- Closes one end of the welded steel box that carries a column robot and is anchored to the floor.
- Datum: the box's underside, z = 0.
- Two side walls stand 500 mm apart; this wall stands between them.
- The box's top plate rests on it at z = 125 mm and is welded to it.
- A 12 mm floor plate meets its inner face from z = 0 and is welded there.
- Load: up to 9 kN downward, spread along the top edge, when the robot's arm hangs out over this end.
- Forklift tips and pallet trucks will hit it. The box is painted.
- 400 a year.

The neighbours set the outline, 500 × 125 mm, so thickness is the real choice. The load hardly matters: 9,000 N over 500 × 10 mm is 1.8 MPa, and 3 mm plate would carry it too.

Welding and knocks decide. A thin wall would pull out of flat between the welds along its edges, and a fork tip would dent it. I take 10 mm S235, which welds easily and stays straight enough for the top plate to sit on.

It is a plain laser-cut rectangle. It has no holes or bends, and both faces are alike, so it can't be welded in the wrong way round.

The part in FreeCAD (millimetres):

```python
"""Plinth end, drawn lying flat: y runs up the wall, the box's underside is at y = -62.5, and the thickness runs from z = 0 to 10."""

import FreeCAD as App
import Part
from FreeCAD import Vector

PLINTH_X = 520
PLINTH_H = 150
PLINTH_TOP_T = 25
PLINTH_WALL = 10

length = PLINTH_X - 2 * PLINTH_WALL
width = PLINTH_H - PLINTH_TOP_T

result = Part.makeBox(length, width, PLINTH_WALL, Vector(-length / 2, -width / 2, 0))
Part.show(result)
```
